The rear lamp of a mining loader looks towards the car into which rock is thrown. Its glass needs a frame that holds it and takes the knocks.

- The glass is a toughened disc, 116 in diameter and 8 thick. It lies flush in the lamp body's front face once the rubber seal behind it is squeezed.
- The light comes out through a bore of 104 in the body.
- The body's flange is 175 in diameter and 12 thick, with six M6 threads on a circle of 148.
- The glass must be replaceable underground with a hexagon key.
- Water, dust and flying stones.
- Yearly need: 60.

I make the frame a flat ring, laser-cut from 10 mm S235 and painted. The thickness is there for the stones: the glass ends up 10 mm deep behind a steel edge, which takes flat slabs and glancing knocks. It doesn't keep every stone off the glass: a round one that comes straight at the middle meets the ring first only if it is more than (52² + 10²) / 10 = 280 mm across. Smaller ones can strike the glass, which has only its own 8 mm of toughened thickness against them.

So the ring as drawn doesn't take the knocks, and must change: before painting, two round steel bars, 10 thick and 130 long, are to be welded across its front, 17.5 to either side of a line through two opposite screws. That leaves gaps of 35 - 10 = 25 mm between the bars and 52 - 22.5 = 29.5 mm beside them, so only stones up to about 30 mm still reach the glass. The bars cover 2 x 98 x 10 = 1960 of the opening's 8495 mm², or 23%, and leave all six screws free for the key.

The bore is 104, like the body's, so no light is lost to the ring itself. That holds the glass by a 6 mm margin all round. Since the glass lies flush when its seal is squeezed, the ring closes on the flange, and the screws can't overload the glass.

Six holes of 6.6 match the flange's threads. The outside is 168, which leaves 10 mm from each hole's centre to the edge and keeps the ring 3.5 mm inside the flange.

The part in FreeCAD (millimetres):

```python
"""Lamp bezel."""

import math
import FreeCAD as App
import Part
from FreeCAD import Vector

CLEAR = {4: 4.5, 5: 5.5, 6: 6.6, 8: 9, 10: 11, 12: 13.5, 16: 17.5}
LAMP_BARREL = (124, 104, 58)
LAMP_BEZEL = (168, 10)
LAMP_PCD = 148


def polar(r, angle, about=(0, 0)):
    return about[0] + r * math.cos(math.radians(angle)), about[1] + r * math.sin(math.radians(angle))


def ring(d, count, start=0):
    return [polar(d / 2, start + 360 * k / count) for k in range(count)]


def holes(points, d):
    """Round holes through the bezel."""
    return [Part.makeCylinder(d / 2, LAMP_BEZEL[1] + 2, Vector(x, y, -1)) for x, y in points]


bezel = Part.makeCylinder(LAMP_BEZEL[0] / 2, LAMP_BEZEL[1])
bezel = bezel.cut(holes([(0, 0)], LAMP_BARREL[1]) + holes(ring(LAMP_PCD, 6), CLEAR[6]))

result = bezel
Part.show(result)
```
